A servo rotor that runs at 7000 rpm is balanced by removing metal at both ends, to about 0.9 g mm. This part provides that metal; there is one at each end of the magnets, 16,000 a year. It sits on a ground steel seat of 14.035 mm and must still grip at 140 °C. In front it spaces the rotor's core 4 mm from a shaft collar 15.5 mm across; at the rear 5 mm of seat is free. The magnets beside it are 26.8 mm across and must not be short-circuited, and the stator's bore is 28 mm.

A steel ring against the magnets' ends would lead their flux past the stator, so I choose brass, which is also heavy and drills cleanly. C360 is turned from bar, and the bore is reamed in the same chucking as the outside so that the ring itself runs true.

Brass grows more than steel. From 20 to 140 °C the fit loses about 0.015 mm, so I ream the bore to 13.98 mm. That gives 0.055 mm of interference cold, and would leave about 0.04 mm hot if the brass stayed elastic. It does not: the full 0.055 mm means a pressure of about 157 MPa and an equivalent stress of about 380 MPa at the bore, and C360 bar yields at 140 to 310 MPa, depending on its temper and size. Even at 140 MPa the yielded ring still presses on the shaft with 140 x ln(26.8/14) = 91 MPa cold. Heat takes about 43 MPa of that, and the 48 MPa left are plenty for a ring of 14 g that carries no torque.

The ring is 4 mm wide and 26.8 mm across, flush with the magnets. One hole 3 mm across and 3 mm deep removes 0.18 g at a radius of about 10.4 mm, or nearly 1.9 g mm, so a few holes are enough. The edges are broken by 0.3 mm, which also helps it start on the shaft.

CAD program (CadQuery, mm):

```python
"""Balance ring."""

import cadquery as cq

BREAK = 0.3
CORE_BORE = 14
BALANCE_D, BALANCE_W = 26.8, 4  # a ring at each end is drilled to balance the rotor to G2.5 (0.9 g mm); a hole 3 x 3 takes 1.9 g mm
BALANCE_BORE = CORE_BORE - 0.02  # brass grows more than the shaft: reamed under size, the rings still grip at 140 C

# the balancing holes differ from rotor to rotor and are left out
result = (
    cq.Workplane("XY")
    .circle(BALANCE_D / 2)
    .circle(BALANCE_BORE / 2)
    .extrude(BALANCE_W)
    .faces("<Z or >Z")
    .edges()
    .chamfer(BREAK)
)
```
